Leads are guided along the inside of a robot's forearm by way of a slot of 108 × 5 mm in the left and the right side of its 40 mm square tube, and each slot needs a removable cover. The slot lies lengthwise, 5 mm off the middle of a side that is flat over 32 mm, and four M3 threads surround its centre on 70 × 14 mm, for screws with 5.7 mm heads. There is no load beyond a lead that leans on it from inside. 200 a year, for indoor use.

With no load to carry, 1 mm of 5052 sheet is enough, laser cut flat with no bends.

The strip is 112 × 9 mm with round ends and overlaps the slot by 2 mm all round. The threads lie 7 mm from the centre line, outside a strip of that width. A plain plate wide enough to take them would cover half of the tube's side. Instead, two narrow ears cross the strip, each 6 mm wide and 20 mm long, with a 3.4 mm hole at each end. The screw heads hide them almost fully.

The ears end 15 mm from the tube's middle, so they stay on the flat, which ends at 16 mm.

The part in CadQuery (millimetres):

```python
"""Forearm inlay."""

import cadquery as cq

CLEAR = {2: 2.4, 2.5: 2.9, 3: 3.4, 4: 4.5, 5: 5.5, 6: 6.6, 8: 9}
INLAY, INLAY_T, INLAY_SCREW_PITCH, INLAY_EAR = (112, 9), 1, (70, 14), 6  # cable cover on each side of the forearm; its ears lie under the heads of four screws

ears = (
    cq.Workplane("XY")
    .rarray(*INLAY_SCREW_PITCH, 2, 1)
    .slot2D(INLAY_SCREW_PITCH[1] + INLAY_EAR, INLAY_EAR, 90)
    .extrude(INLAY_T)
)

inlay = (
    cq.Workplane("XY")
    .slot2D(*INLAY)
    .extrude(INLAY_T)
    .union(ears)
    .faces(">Z")
    .workplane(origin=(0, 0, INLAY_T))
    .rarray(*INLAY_SCREW_PITCH, 2, 2)
    .hole(CLEAR[3])
)

result = inlay
```
